- Grip surface on a conveyor roller that drives soft woven balls, 229 mm across. Each of 19 rollers needs three, so 57 a year.
- Core: an aluminium tube of 48 mm outside diameter.
- Datum: the middle between two pulleys on that tube. The pulleys are 16 mm wide, 124 mm apart centre to centre and 60 mm in diameter; belts in them reach 61.2 mm.
- At two of the three places on a roller, the balls' middle runs over the datum and bulges down between the belts; the third lies between the two lanes of balls.
- The part must not slip on the tube: a stalled motor puts up to 8 N m into a roller.
- Rollers turn at up to 1,860 rpm, in both directions.

Bare aluminium would skid on woven strips, so the roller needs a rubber skin where the ball touches. A length cut from thin natural-rubber hose gives it without a mould.

The wall is 0.8 mm, 49.8 mm outside. It need not be thicker: the belts stand only 5.7 mm above it, while a ball bulges 18 mm between them, so the ball reaches the rubber first.

The pulleys leave 108 mm. At 107 mm long the sleeve has 0.5 mm at each end, so a crooked cut does not push a pulley out of place.

The 48.2 mm bore leaves 0.1 mm all round for contact cement. The full 8 N m is 333 N at the tube's surface, spread over 16,200 mm²: 0.02 MPa, which any cement holds.

The part in build123d (millimetres):

```python
"""Sleeve."""

from build123d import *

BOND = 0.1  # thickness of a glue line
ROLLER_D = 48
SLEEVE_BORE, SLEEVE_WALL, SLEEVE_GAP = ROLLER_D + 2 * BOND, 0.8, 0.5  # pulleys and thin grip sleeves are glued on the tube
SLEEVE_D = SLEEVE_BORE + 2 * SLEEVE_WALL
BELT_PITCH = 124
PULLEY_W = 16
SLEEVE_LENGTH = BELT_PITCH - PULLEY_W - 2 * SLEEVE_GAP
outside = SLEEVE_D
bore = SLEEVE_BORE
length = SLEEVE_LENGTH

with BuildPart() as piece:
    with BuildSketch():
        Circle(outside / 2)
        Circle(bore / 2, mode=Mode.SUBTRACT)
    extrude(amount=length / 2, both=True)

result = piece.part
```
